- The operator's end of a moving crossbeam needs a closure that also carries five push buttons, one of them an emergency stop.
- Datum: the crossbeam's lower front corner, seen on the end; width first, then height.
- Roof cover: 319 wide, eaves at 183, flat ridge at 262 from 97 to 215. Its slopes are mitred, so the ridge ends 185 behind the cover's end.
- Floor: 16 thick, from 152 to 317, its end touching the closure's back. It has M6 threads at (170, 8) and (290, 8).
- Clamp slide: its flat back runs along the crossbeam at width 0, from 4 to 146 high. At the end of its travel it reaches 50 past the closure.
- Buttons for 22.3 holes: stop at (190, 113), the others at (88, 133), (88, 94), (136, 133) and (136, 94). They also clamp a 1.5 mm plate, and reach 45 inward; a tube's end stands 58 behind the closure.
- The closure comes off together with the roof cover.
- Loads: a hard blow on the stop button, knocks from sheets.
- 100 a year.

The cap closes both the upright end and the mitred roof, so one sheet does both with a single bend. It is 2 mm DC01, laser-cut and bent. It is welded to the roof cover and powder-coated with it, so they lift off as one.

The upright face is 319 wide and runs from 3 below the floor, which hides its edge, to 188. From there the sheet leans back at about 22 degrees from level, up to the ridge. Its sides are cut along the mitres, from 319 down to 118, the width of the flat ridge. The bend and the welded hip brace the face against a blow on the stop button.

The slide's back runs at width 0. A left edge that stood at 0 all the way down would leave no gap, and the slide would rub or catch on it. So the upright face's left edge is cut back to 3, from its foot up to a height of 150, which is 4 above the slide.

Five holes of 22.3 take the buttons, which leave 13 or more to the tube behind.

Two 6.6 holes at a height of 8 meet the middle of the floor's edge. Both lie right of 152, because there is no floor to the left of it.

The part in FreeCAD (millimetres):

```python
"""Front end cap.

x and z count from the crossbeam's lower front corner; y = 0 is the middle of its length, 1740 behind the cap's outer face.
"""

import math
import FreeCAD as App
import Part
from FreeCAD import Vector

CLEAR = {6: 6.6}
SHEET = 2
BEAM_W = 319
BEAM_Y = 1740
FLOOR_T = 16
BEAM_COVER = [(BEAM_W, 138), (BEAM_W, 183), (215, 262), (97, 262), (0, 183)]
HIP_L = 185
END_CAP_SCREWS = [(170, FLOOR_T / 2), (290, FLOOR_T / 2)]
BEAM_BUTTONS = {"Stop button": [(190, 113)], "White button": [(88, 133)], "Yellow button": [(88, 94)], "Green button": [(136, 133), (136, 94)]}
BUTTON_HOLE = 22.3
SLIDE_GAP, SLIDE_WAY_TOP = 3, 150  # the slide's back passes the left edge at x = 0, up to 146 high


def prism(points, direction):
    """Extrudes the polygon within points."""
    return Part.Face(Part.makePolygon(points + points[:1])).extrude(direction)


def round_bend(shape, point, radius):
    """Rounds the bend line that runs along x through point."""
    middle = Vector(BEAM_W / 2, point.y, point.z)
    return shape.makeFillet(radius, [e for e in shape.Edges if (e.CenterOfMass - middle).Length < 0.01])


def bores(places, d):
    """Holes along y through the upright sheet, at each (x, z)."""
    return [Part.makeCylinder(d / 2, SHEET + 2, Vector(x, -BEAM_Y - 1, z), Vector(0, 1, 0)) for x, z in places]


(_, eaves), (back, ridge), (front, _) = BEAM_COVER[1:4]
path = [Vector(0, -BEAM_Y, -3), Vector(0, -BEAM_Y, eaves + 5), Vector(0, -(BEAM_Y - SHEET - HIP_L), ridge + 2.5)]
slope = path[2] - path[1]
run = slope.Length
angle = math.atan2(slope.z, slope.y)

# The hip's frame has y up the slope and z out of the sheet
hip = App.Placement(path[1], App.Rotation(Vector(1, 0, 0), math.degrees(angle)))

# Sheet bent along the path, which is its outer face
inner_bend = hip.multVec(Vector(0, SHEET * math.tan((math.pi / 2 - angle) / 2), -SHEET))
inner_top = hip.multVec(Vector(0, run, -SHEET))
part = prism(path + [inner_top, inner_bend, path[0] + Vector(0, SHEET, 0)], Vector(BEAM_W, 0, 0))
part = round_bend(part, path[1], 2 * SHEET)
part = round_bend(part, inner_bend, SHEET)

cuts = []
for edge, top in ((0, front), (BEAM_W, back)):
    points = [(edge, 4), (top, run), (top, run + 2), (edge, run + 2)]
    wedge = prism([Vector(x, y, -2 * SHEET) for x, y in points], Vector(0, 0, 4 * SHEET))
    cuts.append(wedge.transformed(hip.toMatrix()))
cuts += bores(END_CAP_SCREWS, CLEAR[6])
cuts += bores(sum(BEAM_BUTTONS.values(), []), BUTTON_HOLE)  # 22 hole
foot = path[0].z - 1
cuts.append(Part.makeBox(SLIDE_GAP + 1, SHEET + 2, SLIDE_WAY_TOP - foot, Vector(-1, -BEAM_Y - 1, foot)))  # clears the slide

result = part.cut(cuts).removeSplitter()
Part.show(result)
```
